This is the front piece of a robotic mower: it guides the bumper, takes the charging station's tongue and passes knocks to the chassis.

Datum: x forward from the chassis's two screw bosses, y from the middle, z from the ground.

- **Chassis:** 8 mm bosses for 3.9 mm screws at y ±13, z 143. Its wall lies at x −17 (z 94 to 113, chamfered below) and x −13 (z 182).
- **Bumper:** two 9.6 mm posts at y ±62, z 103 slide 18 mm and must let it slew. Springs 17 mm across push on x 19; 15 mm washers stop at x 10. At full travel, ribs at y ±16 and ±38 strike x 19 with 300 N together. It fills z 82 to 122 ahead of that, but its top slopes down from y ±54 and lies at z 113 between y ±40.
- **Switch:** 8 × 14 × 3 mm, top at z 107, x 8 to 16; an 11 mm wide magnet tongue passes below.
- **Station tongue:** 68 × 16 mm, centred at z 143. Contact feet, 14 mm wide, sit at y ±27, x 14 on 6 mm sleeves.

The camera head starts at z 185. Outdoors, hosed.

The knock decides the inside. Behind each of the bumper's four ribs stands a strut that runs back to the chassis wall. Each is at least 1.6 mm thick and 23 mm high, so the four together see 300/(4 × 1.6 × 23) = 2 MPa. The wall's chamfer leaves 19 mm of that height to bear on, at 300/(4 × 1.6 × 19) = 2.5 MPa. A knock on one end loads fewer of them and must be tested. Two pads steady the top edge.

The post guides are 12.4 mm wide but 10.4 mm high. The posts' tips have 1.4 mm of play to each side, which lets the bumper slew when it is hit at one end, and only 0.4 mm up and down.

The recess for the tongue narrows from about 98 × 33 mm at its mouth to 76 × 24 mm, so it leads a slightly misplaced mower in. The fixing screws sit in 8.2 mm wells in its floor. Small ribs beside each contact foot leave 0.2 mm a side and keep it from turning.

All of this draws along x, so the nose is an ASA moulding with a 2.5 mm skin and no side cores.

The model, in CadQuery:

```python
"""Nose. Brow, framed charging recess, and the bumper's guides, which are oblong so that it can slew; four struts and two pads pass a knock on to the chassis. The seat on the chassis's screw bosses, the brief's x 0, is x = 506 here."""

import math
import cadquery as cq

SIDES = (1, -1)  # left, right
SKIN = 2.5
DRAFT = 0.0125
ROOT_R = 0.6
CLEAR = 4.4
NOSE_SCREW = (13, 143)
NOSE_SEAT_X = 506
NOSE_BACK, NOSE_CHEEK_X, NOSE_FRONT, NOSE = 494, 546, 549, (-85, 85, 88, 184)
NOSE_FRAME = (58, 169)  # half width and top of the frame round the recess
RECESS_MOUTH, RECESS, RECESS_X = (-50, 50, 128, 162), (-38, 38, 131, 155), 520
CONTACT_Y = 27
CONTACT_W = 14
CONTACT_SLEEVE = 6
BUMPER_Y = 108
BUMPER_Z = (82, 122)
BUMPER_DIP = (54, 40, 113)
BUMPER_POST = (62, 103)
BUMPER_POST_D = 9.6
NOSE_STEP_X = 525
SLEEVE_X = 516
BUMPER_RIBS = (-38, -16, 16, 38)  # a strut of the nose stands behind each
NOSE_STRUT_X, NOSE_PAD = 489.2, (60, 492.95)  # where they bear on the chassis
BUMP_MAGNET, BUMP_SWITCH = (516, 0, 99), (518, 0, 104)  # the middles of their undersides


def beside(point):
    """A place (y, z) on an end wall and its mirror image."""
    return [(side * point[0], point[1]) for side in SIDES]


def oblong(x0, x1, y0, y1, r):
    return [(x1, y0, r), (x1, y1, r), (x0, y1, r), (x0, y0, r)]


BUMPER_LINE = [(BUMPER_Y, BUMPER_Z[0], 5), (BUMPER_Y, BUMPER_Z[1], 5), (BUMPER_DIP[0], BUMPER_Z[1], 4), (*BUMPER_DIP[1:], 6)]
BUMPER_LINE += [(-y, z, r) for y, z, r in reversed(BUMPER_LINE)]
CONTACT_POINTS = beside((CONTACT_Y, NOSE_SCREW[1]))


def outline(corners, inset, x):
    """The wire through counter-clockwise corners (y, z, radius), drawn in by inset, at x."""
    points, arcs = [cq.Vector(y, z, 0) for y, z, _ in corners], []
    for before, here, after, (_, _, r) in zip(points[-1:] + points, points, points[1:] + points[:1], corners):
        a, b = (here - before).normalized(), (after - here).normalized()
        turn = math.atan2(a.cross(b).z, a.dot(b))
        way, inward = math.copysign(1, turn), cq.Vector(-a.y - b.y, a.x + b.x, 0).normalized()
        tip, r = here + inward * (inset / math.cos(turn / 2)), max(r - way * inset, 0.3)
        run = r * math.tan(abs(turn) / 2)
        arcs.append((tip - a * run, tip + inward * (way * r * (1 / math.cos(turn / 2) - 1)), tip + b * run))
    line = cq.Workplane("YZ", origin=(x, 0, 0)).moveTo(arcs[0][0].x, arcs[0][0].y)
    for arc, following in zip(arcs, arcs[1:] + arcs[:1]):
        line = line.threePointArc(arc[1], arc[2]).lineTo(following[0].x, following[0].y)
    return line.wire().val()


def drafted(corners, *levels):
    """A ruled loft of one outline through levels (x, inset)."""
    return cq.Solid.makeLoft([outline(corners, inset, x) for x, inset in levels], True)


def sharp_edges(part, way):
    """The edges at which a solid's faces meet at more than 33 degrees: its inside corners (1), or its outside ones (-1)."""
    found = []
    for edge in part.Edges():
        faces = edge.ancestors(part, "Face").Faces()
        if len(faces) != 2:
            continue
        middle = edge.positionAt(0.5)
        normal, other = (face.normalAt(middle) for face in faces)
        if math.degrees(normal.getAngle(other)) > 33:
            # a step square to the bisector stays in the material only at an inside corner
            inside = part.isInside(middle + (normal - other) * 0.01)
            if inside == (way > 0):
                found.append(edge)
    return sorted(found, key=lambda edge: tuple(round(v, 2) for v in edge.positionAt(0.5).toTuple()))


def round_corners(body, way, radius, where):
    """Rounds the inside corners of a moulding (1), or the edges of its hollow (-1), that have their middle there."""
    edges = [edge for edge in sharp_edges(body.val(), way) if where(edge.positionAt(0.5))]
    return body.newObject(edges).fillet(radius)


def posts(places, root, tip, d):
    """Bosses of diameter d at their tip, with draft toward the root."""
    profile = [(root, 0), (root, d / 2 + abs(tip - root) * DRAFT), (tip, d / 2), (tip, 0)]
    post = cq.Workplane("XY").polyline(profile).close().revolve(360, (0, 0, 0), (1, 0, 0))
    return post.newObject([post.val().translate(cq.Vector(0, y, z)) for y, z in places])


def rounds(places, x0, x1, d):
    return cq.Workplane("YZ", origin=(x0, 0, 0)).pushPoints(places).circle(d / 2).extrude(x1 - x0)


def facet(body, point, normal, inset):
    """Trims the body to a plane through point with this outward normal, and to its mirror image."""
    for side in SIDES if normal[1] else (1,):
        plane = cq.Plane(
            origin=(point[0], side * point[1], point[2]),
            normal=(normal[0], side * normal[1], normal[2]),
        )
        body = body.cut(cq.Workplane(plane).workplane(offset=-inset).rect(600, 600).extrude(200))
    return body


def nose_form(inset):
    half, top = NOSE_FRAME
    body = cq.Workplane(
        obj=drafted(oblong(*NOSE, 8), (NOSE_BACK - bool(inset), inset), (NOSE_CHEEK_X - inset, inset + 0.8))
    )
    body = facet(body, (NOSE_CHEEK_X, 0, 156), (28, 0, 25), inset)
    body = facet(body, (NOSE_CHEEK_X, 76, 0), (1, 1.1, 0), inset)
    frame = [(RECESS_X - inset / 3, NOSE[3] - 1.5, 0), (NOSE_FRONT - inset, top + inset / 2.5, 0.5)]
    body = body.union(cq.Solid.makeLoft(
        [outline(oblong(-half, half, BUMPER_POST[1], z, 4), inset * 1.1 + step, x) for x, z, step in frame], True
    ))
    body = body.cut(drafted(BUMPER_LINE, (NOSE_STEP_X - inset, -2 - inset), (NOSE_FRONT + 1, -2.4 - inset)))
    sections = [(RECESS, RECESS_X - inset, 0.3), (RECESS, 537 - inset / 2, 0), (RECESS_MOUTH, NOSE_FRONT + 1, 0)]
    return body.cut(cq.Solid.makeLoft(
        [outline(oblong(*shape, 3), step - inset, x) for shape, x, step in sections], True
    ))


screws, post, shelf = beside(NOSE_SCREW), BUMPER_POST_D / 2, BUMP_SWITCH[2] + 3
guides = [oblong(y - post - 1.4, y + post + 1.4, z - post - 0.4, z + post + 0.4, post) for y, z in beside(BUMPER_POST)]

room = nose_form(SKIN)
room = round_corners(room, -1, ROOT_R, lambda p: p.x > NOSE_BACK)
room = room.cut(posts(screws, RECESS_X, NOSE_SEAT_X, 13))
for guide in guides:
    room = room.cut(drafted(guide, (NOSE_STEP_X, -2.5), (SLEEVE_X, -2.4)))
room = room.cut(drafted(oblong(-10, 10, shelf, shelf + 1.8, 0.5), (NOSE_STEP_X, -0.05), (BUMP_SWITCH[0] - 4.5, 0.06)))

nose = nose_form(0).cut(room)
for y in BUMPER_RIBS:
    strut = oblong(y - 0.8, y + 0.8, NOSE[2] + 1.8, BUMPER_DIP[2], 0.5)
    nose = nose.union(drafted(strut, (NOSE_STEP_X - 1, -0.35), (NOSE_STRUT_X, 0)))
nose = round_corners(nose, 1, ROOT_R, lambda p: NOSE_BACK + 1 < p.x < NOSE_CHEEK_X - 1)
for y, _ in beside(BUMPER_POST):
    rib = oblong(y - 0.8, y + 0.8, NOSE[2] + 1.8, BUMPER_Z[1] + 3, 0.5)
    nose = nose.union(drafted(rib, (NOSE_STEP_X - 1, -0.1), (SLEEVE_X + 0.5, 0)))
for side in SIDES:
    pad, contact = side * NOSE_PAD[0], side * CONTACT_Y
    nose = nose.union(drafted(
        oblong(pad - 6, pad + 6, NOSE[3] - 2.3, NOSE[3] - 0.2, 0.5), (NOSE_BACK + 0.5, 0), (NOSE_PAD[1], 0.05)
    ))
    for z in (NOSE_SCREW[1] + way * (CONTACT_W / 2 + 0.9) for way in SIDES):  # these keep the contact from turning
        nose = nose.union(drafted(
            oblong(contact - 5, contact + 7, z - 0.7, z + 0.7, 0.5), (RECESS_X - 0.5, 0), (RECESS_X + 1.5, 0.1)
        ))
nose = nose.cut(posts(screws, RECESS_X + 1, NOSE_SEAT_X + SKIN, 8.2))
nose = nose.cut(rounds(screws, NOSE_SEAT_X - 1, NOSE_SEAT_X + 3, CLEAR))
for guide in guides:
    nose = nose.cut(drafted(guide, (NOSE_STEP_X + 1, -0.1), (SLEEVE_X - 1, 0)))
nose = nose.cut(
    cq.Workplane("XY", origin=(NOSE_STEP_X - 1, 0, BUMP_MAGNET[2] + 0.5)).box(4, 18, 8).edges("|X").fillet(1.5)
)
nose = nose.cut(rounds(CONTACT_POINTS, RECESS_X - 3, RECESS_X + 1, CONTACT_SLEEVE + 0.1))

result = nose
```
